- Carries a lamp's head on the tilt axis and is turned by a pinion.
- Datum: tilt axis; x runs out along the neck. Pivot: a 4 mm sleeve.
- The head's collar has a socket of 8.1 × 5.1 mm, from x 36.4 to 53, centred 4.5 mm to the underside of the axis. One M3 bolt crosses it at x 41.
- Pinion: 8 teeth, module 2.5, 20°, profile shift 0.5, at 26.3 mm centres. Ratio wanted: 1.5.
- Through the whole travel the pinion stays between 133° and 230° from the neck's direction.
- A 24 mm disc is glued to each face round the pivot.
- Torque: 0.11 N·m holding, 0.46 N·m at stall.
- The head's swivel servo twists the neck about its length with up to 0.34 N·m, at stall.
- Dry room, 10 to 30 °C. Ten a year.

Gear and neck are cut as one piece, so no joint between them can slip. It is 5 mm aluminium sheet, 6082-T6, which fits the collar's socket; the outline is laser cut, the bolt hole drilled and the pivot reamed to 4.05 mm. The cut edges are deburred and the tooth flanks smoothed, to spare the pinion. The discs are glued on with epoxy, after the faces under them have been roughened.

Twelve teeth give the ratio of 1.5. A shift of 0.1 goes with the pinion's 0.5 at these centres. Stall puts 0.46 / 0.015 = 31 N on a tooth.

The neck is a strip 8 mm wide, offset 4.5 mm to suit the collar and ending at x 53. Short of the collar, stall torque bends it with at most 460 / (5 × 8² / 6) = 8.6 MPa.

The swivel servo's stall twists the strip with 340 / (0.23 × 8 × 5²) = 7.4 MPa of shear on its wide faces and about 6 MPa on its narrow edges. In birch plywood those 6 MPa would lie between the plies, which bear only about 3 MPa, and the neck could split when the head is held fast while it swivels. The aluminium bears over 100 MPa in shear. With 5.1 cm³ the neck weighs 14 g, about 10 g more than in plywood; so near the axis, that adds only 0.001 N·m to the 0.11 N·m of holding torque.

The pinion never reaches the neck's side, so the tooth gaps there are left uncut. A web fills them and widens the neck's root, where it would otherwise be notched. A 3.2 mm hole at x 41 locates the collar's bolt.

The part in CadQuery (millimetres):

```python
"""Neck."""

import math
import cadquery as cq


def polar(radius, angle):
    return radius * math.cos(math.radians(angle)), radius * math.sin(math.radians(angle))


M3_FIT = 3.2  # locates a bolt
LEAD_IN = 0.4
SHEET_T = 5  # aluminium 6082-T6; the swivel servo's twist could split plywood
PIVOT_HOLE = 4.05
MODULE, BACKLASH, ROOT_ROUND = 2.5, 0.25, 0.7
NECK_GEAR = dict(count=12, pressure=20, shift=0.1, addendum=1, dedendum=1.25)
NECK_W = 8
NECK_OFFSET = 4.5
NECK_END = 53
NECK_BOLT = 41
NECK_TURN, NECK_ROOT, NECK_WEB = 14, 20, 16.5  # the first tooth stands against the neck's root; a web joins it to the neck


def gear_sketch(count, pressure, shift, addendum, dedendum, turn=0):
    """An involute spur gear with rounded roots, and a tooth at the angle turn."""
    pitch_r, alpha = MODULE * count / 2, math.radians(pressure)
    base_r, tip_r, root_r = pitch_r * math.cos(alpha), pitch_r + MODULE * (addendum + shift), pitch_r - MODULE * (dedendum - shift)
    thickness = MODULE * (math.pi / 2 + 2 * shift * math.tan(alpha)) - BACKLASH / 2

    def half(r):
        roll = math.acos(min(base_r / r, 1))
        return math.degrees(thickness / (2 * pitch_r) + math.tan(alpha) - alpha - math.tan(roll) + roll)

    step, foot_r, spread = 360 / count, root_r + ROOT_ROUND, math.degrees(ROOT_ROUND / root_r)
    bulge = 1 - math.sqrt(0.5)

    def flank(at, hand):
        """The points of one side of a tooth, from the root to the tip."""
        root = [polar(root_r + ROOT_ROUND * up, at + hand * (half(foot_r) + spread * out)) for up, out in ((0, 1), (bulge, bulge), (1, 0))]
        return root + [polar(r, at + hand * half(r)) for r in (base_r, 0.6 * base_r + 0.4 * tip_r, tip_r)]

    wheel = cq.Workplane("XY")
    for k in range(count):
        rise, fall = flank(turn + step * k, -1), flank(turn + step * k, 1)
        wheel = wheel.lineTo(*rise[0]) if k else wheel.moveTo(*rise[0])
        wheel = (
            wheel.threePointArc(rise[1], rise[2])
            .lineTo(*rise[3])
            .threePointArc(rise[4], rise[5])
            .lineTo(*fall[5])
            .threePointArc(fall[4], fall[3])
            .lineTo(*fall[2])
            .threePointArc(fall[1], fall[0])
        )
    return wheel.close()


arm = cq.Workplane("XY").center(NECK_END / 2, -NECK_OFFSET).rect(NECK_END, NECK_W).extrude(SHEET_T)
web = (
    cq.Workplane("XY")
    .polyline([
        (0, 0),
        polar(NECK_WEB, NECK_TURN - 2 * 360 / NECK_GEAR["count"]),
        (NECK_ROOT, -NECK_OFFSET - NECK_W / 2),
        (NECK_ROOT, -NECK_OFFSET + NECK_W / 2),
        polar(NECK_WEB, NECK_TURN),
    ])
    .close()
    .extrude(SHEET_T)
)  # the gaps beside the neck are left uncut

neck = (
    gear_sketch(**NECK_GEAR, turn=NECK_TURN)
    .extrude(SHEET_T)
    .union(arm)
    .union(web)
    .faces(">Z")
    .workplane(origin=(0, 0, 0))
    .cskHole(PIVOT_HOLE, PIVOT_HOLE + 2 * LEAD_IN, 90)  # reamed for the sleeve, with a lead-in on the face that it enters
    .pushPoints([(NECK_BOLT, -NECK_OFFSET)])
    .hole(M3_FIT)
)

result = neck
```
